On each side of a track's idler wheel, a ring must fill the gap between the wheel's bearing and the cheek of its yoke.

The yoke's cheeks are 91.6 mm apart inside. The wheel, with a 6204 bearing flush in each face, is 84 mm wide and sits in the middle. A 20 mm axle passes through. The bearing's inner ring is about 28 mm across at its face, and the seal outside it must not be touched.

Bolts in the axle's ends clamp cheeks, rings and inner races together with up to 30 kN. Mud and water surround it. Each machine takes four: 800 a year.

The gap is (91.6 - 84) / 2 = 3.8 mm, which is no stock plate thickness, so length is best set on a lathe.

Heavy steel pipe of 26.9 mm outside and 20.5 mm bore happens to suit both neighbours. It bears on the inner race while staying clear of the seal. Over the 20 mm axle it has only 0.25 mm a side, which a welded pipe's inner seam, or a wall 10% over its 3.2 mm, can use up. So the bore is cleaned out to 20.5 mm on the lathe, and each ring is parted off and faced to 3.8 mm.

The ring's section is 238 mm², so 30 kN presses it with 126 MPa. S235 carries that without yielding, and the clamp stays tight. Zinc plating protects it from the mud.

The model, in CadQuery:

```python
"""Idler spacer."""

import cadquery as cq

BEAM_IN = 104
WHEEL_W = 84
SPACER_D = 26.9
B6204 = (20, 47, 14)
YOKE_T = 6
YOKE_PLAY = 0.4  # in all, between the yoke and the track beam around it, until the axle's bolts close it
SPACER_BORE = 20.5
YOKE_IN = BEAM_IN - 2 * YOKE_T - YOKE_PLAY
SPACERS = {"inner": WHEEL_W - 2 * B6204[2], "wheel": (BEAM_IN - WHEEL_W) / 2, "idler": (YOKE_IN - WHEEL_W) / 2}
bore = SPACER_BORE
outside = SPACER_D
high = SPACERS["idler"]

result = cq.Workplane("XY").circle(outside / 2).circle(bore / 2).extrude(high)
```
